Behind a clear dome, a micro servo tilts a small camera, and this piece holds the servo in dry air. Take the tilt axis and the camera's centreline as datums: the servo's case is 22.8 x 12.2 mm, with its front end 6.1 mm ahead of the axis, and its ears rest on the centreline plane, with screw holes 27.8 mm apart. The fixed floor lies 38.5 mm behind the axis in a 76 mm round recess, with M3 threads 31.5 mm to each side along the axis; the camera's arm swings 90 degrees both ways, and nothing may stand further than 14 mm from the axis in its path. Stall torque is 0.18 N m; 30 a year.

The load is tiny, so the shape follows the space. A foot 3 mm thick and 73 mm long spans the two screws within the recess, and a plate 18 mm wide and 5 mm thick runs forward from it to the servo.

The case drops through a window of 23.3 × 12.7 mm, and its ears are held by tapping screws in 1.8 mm holes. That leaves 2.65 mm of plate on each side. At stall the ears push the plate sideways at the two screws, with 180 / 27.8 = 6.5 N in opposite directions. The front push bends the two strips beside the 23.3 mm window: each takes 3.25 N, and so 3.25 × 23.3 / 2 = 38 N mm at its ends. On a section of 5 × 2.65² / 6 = 5.85 mm³ that is 6.5 MPa, or about 7 with the pull along the strip, against some 45 MPa that sintered PA12 bears.

The plate's nose ends 12.5 mm ahead of the axis. Square corners there would reach 15.4 mm and strike the swinging arm; rounded by 6 mm, they reach 13.2.

Sintered PA12 makes the two crossed plates in one piece without a mould, and it takes the tapping screws directly.

The part in FreeCAD (millimetres):

```python
"""Servo mount. In the servo's frame: z is the tilt axis, x points forward."""

import FreeCAD as App
import Part
from FreeCAD import Vector

CLEAR = {3: 3.4, 4: 4.5, 5: 5.5, 6: 6.6, 8: 9, 10: 11, 12: 13.5}
SIDES = (-1, 1)
HEAD_ROOM_L = 20
PORT_FLANGE_T = 5
LAND_H = 1.5
PORT_SKIRT = 12  # sets the dome's centre, and the tilt axis, ahead of the dome's flange
TILT_Z = LAND_H + PORT_FLANGE_T + PORT_SKIRT
SERVO_L = 22.8
SERVO_W = 12.2
SERVO_PITCH = 27.8
SERVO_AXIS = 6.1
SERVO_MID = SERVO_AXIS - SERVO_L / 2
MOUNT_W = 18
MOUNT_T = 3
MOUNT_WALL = 5
MOUNT_NOSE = 12.5
MOUNT_SCREW_R = 31.5

SERVO_HOLES = [(SERVO_MID + side * SERVO_PITCH / 2, 0) for side in SIDES]
MOUNT_FOOT = -HEAD_ROOM_L - TILT_Z

plate = Part.makeBox(MOUNT_NOSE - MOUNT_FOOT, MOUNT_W, MOUNT_WALL, Vector(MOUNT_FOOT, -MOUNT_W / 2, -MOUNT_WALL))
nose_edges = [e for e in plate.Edges if e.BoundBox.ZLength > MOUNT_WALL / 2 and e.CenterOfMass.x > 0]
plate = plate.makeFillet(6, nose_edges)

r = MOUNT_W / 2
h = MOUNT_SCREW_R - 4
a = Vector(MOUNT_FOOT, r, -h)
b = Vector(MOUNT_FOOT, r, h)
c = Vector(MOUNT_FOOT, -r, h)
d = Vector(MOUNT_FOOT, -r, -h)
slot = Part.Wire([
    Part.LineSegment(a, b).toShape(),
    Part.Arc(b, Vector(MOUNT_FOOT, 0, h + r), c).toShape(),
    Part.LineSegment(c, d).toShape(),
    Part.Arc(d, Vector(MOUNT_FOOT, 0, -h - r), a).toShape(),
])
foot = Part.Face(slot).extrude(Vector(MOUNT_T, 0, 0))
mount = plate.fuse(foot).removeSplitter()

for side in SIDES:
    mount = mount.cut(Part.makeCylinder(CLEAR[3] / 2, MOUNT_T + 2, Vector(MOUNT_FOOT - 1, 0, side * MOUNT_SCREW_R), Vector(1, 0, 0)))

pocket_l = SERVO_L + 0.5
pocket_w = SERVO_W + 0.5
mount = mount.cut(Part.makeBox(pocket_l, pocket_w, MOUNT_WALL + 2, Vector(SERVO_MID - pocket_l / 2, -pocket_w / 2, -MOUNT_WALL - 1)))
for x, y in SERVO_HOLES:
    mount = mount.cut(Part.makeCylinder(1.8 / 2, MOUNT_WALL + 2, Vector(x, y, -MOUNT_WALL - 1)))

result = mount
Part.show(result)
```
